- Joins a pump's outlet elbow to the flexible spout of a parts washer, and carries the spout upright.
- Datum: the elbow's top face. The elbow has a G1/4 female port, 13 mm deep, sealed by a copper ring 14 x 18 x 1.5 mm.
- The spout's shoulder must sit 48 mm above the datum. It has a male M10 x 1 thread, 10 mm long, a 6.2 mm bore, and a copper ring 10 x 13.5 x 1 mm.
- At least 4 L/min of cleaner passes through; the pump gives 0.3 bar at most.
- The spout starts to bend 21 mm above its shoulder and yields there at 1 N m. A hand pushing 100 mm above that point therefore applies 10 N.
- Stands in mildly alkaline cleaner when the tub is full.
- An ordinary spanner must be able to turn or hold it.
- Yearly need: 4,000.

Two different threads have to meet at a set height. With the two rings taking 2.5 mm of the 48, the body is 45.5 mm long.

It is hexagon bar, 19.05 mm across flats. That covers the 18 mm sealing ring and gives a spanner its grip over the whole length.

Below is a G1/4 thread 12 mm long; with the ring in place it enters the 13 mm port by 10.5 mm and can't bottom. Above, M10 x 1 is tapped 10.5 mm deep, and the spout's thread enters by 9 mm. So both joints close on their rings.

The bore is 7 mm, wider than the spout's own, so the adapter doesn't throttle the flow. The weakest section is the thread relief, 11 mm outside. The hand's 10 N acts 169 mm above it: 1.7 N m on 109 mm³ gives 16 MPa.

Brass C360 turns quickly, cuts clean threads and needs no coating in the cleaner.

The part in build123d (millimetres):

```python
"""Spout adapter. z = 0 is the hexagon's underside, a sealing ring's 1.5 mm above the elbow's top face."""

from build123d import *

G14 = 13.16
G14_LENGTH = 12
HEXAGON = 19.05
ADAPTER_H = 45.5
BORE = 7
RELIEF_D = 11
RELIEF_W = 2
NECK_THREAD = 10
TAP_DRILL = 9
TAP_DEPTH = 10.5
TAP_DRILL_DEPTH = 12.5


def turned(*profile):
    """A profile of (radius, z) points turned about z."""
    with BuildPart() as body:
        with BuildSketch(Plane.XZ):
            Polygon(*profile, align=None)
        revolve(axis=Axis.Z)
    return body.part


def hexagon(flats, height, bore=0):
    with BuildPart() as body:
        with BuildSketch():
            RegularPolygon(flats / 2, 6, major_radius=False)
            if bore:
                Circle(bore / 2, mode=Mode.SUBTRACT)
        extrude(amount=height)
    return body.part


def pipe_end(length=G14_LENGTH):
    """A G1/4 male end with its relief, from z = 0 down."""
    r, neck = G14 / 2, RELIEF_D / 2
    return turned((0, 0), (0, -length), (r - 1, -length), (r, 1 - length), (r, -RELIEF_W), (neck, -RELIEF_W), (neck, 0))


def neck_socket():
    """The drilled and tapped M10 x 1 hole for an end of the gooseneck, from z = 0 up."""
    r, core = NECK_THREAD / 2, TAP_DRILL / 2
    return turned((0, 0), (r, 0), (r, TAP_DEPTH), (core, TAP_DEPTH), (core, TAP_DRILL_DEPTH), (0, TAP_DRILL_DEPTH + 0.3 * TAP_DRILL))


with BuildPart() as adapter:
    add(hexagon(HEXAGON, ADAPTER_H))
    add(pipe_end())
    with Locations(Location((0, 0, ADAPTER_H), (180, 0, 0))):
        add(neck_socket(), mode=Mode.SUBTRACT)
    Hole(BORE / 2)

result = adapter.part
```
